Nine earthing sockets stand in a row on the roof of a switchgear tank, and a fault current of 20 kA must be able to pass from any of them to one common earth strap for a second. Each socket stands on a collar 68 mm wide and 2 mm thick, and offers an upright copper flat, 21.5 mm wide and 24 mm high, with an M8 thread 16 mm above the roof; from the first thread the others follow at 107, 214, 397, 504, 611, 794, 901 and 1,008 mm. The strap, 25 × 5 mm with an M10 joint, arrives at 754 mm on the side away from the sockets. The place is indoors at -25 to 40 °C but may be flooded, and the yearly need is 1,000.

Nine flats in one plane and a strap between them call for a straight bar, so I saw flat copper to 1,038 mm and drill it. Tin protects the copper and its joints in rooms that flood.

The section is 25 × 5 mm, like the strap, so neither is the weak link. At 20 kA it carries 20,000/125 = 160 A/mm². With copper's usual constant, 160² = 226² × ln((234.5 + θ)/274.5), so one second heats it from 40 to about 220 °C. Beside each 9 mm hole only 80 mm² remain, but there the socket's own copper lies against the bar and shares the current.

Standing on edge, the bar covers nearly the full height of the flats and still clears the sockets' collars by 16 − 12.5 − 2 = 1.5 mm. It runs 15 mm past the outer holes, enough to cover the last flats over their whole width. The holes are 1 mm larger than their screws, which takes up errors in the places of nine welded sockets.

The model, in build123d:

```python
"""Earth collector. x = 0 is the fifth thread, 504 mm from the first; y points up, and y = 0 is 16 mm above the roof."""

from build123d import *

CUT = Mode.SUBTRACT
BAY_PITCH, PHASE_PITCH = 397, 107
BAYS = (-BAY_PITCH, 0, BAY_PITCH)
PHASES = (-PHASE_PITCH, 0, PHASE_PITCH)
POLES = [bay + phase for bay in BAYS for phase in PHASES]
CLEAR = {3: 3.4, 4: 4.5, 6: 6.6, 8: 9, 10: 11, 12: 13.5}
EARTH_W = 25
EARTH_T = 5
STRAP_X = 250


def holes(d, spots):
    """Round holes in the open sketch."""
    with Locations(*spots):
        Circle(d / 2, mode=CUT)


with BuildPart() as part:
    with BuildSketch():
        Rectangle(2 * POLES[-1] + 30, EARTH_W)
        holes(CLEAR[8], [(x, 0) for x in POLES])
        holes(CLEAR[10], [(STRAP_X, 0)])
    extrude(amount=EARTH_T)

result = part.part
```
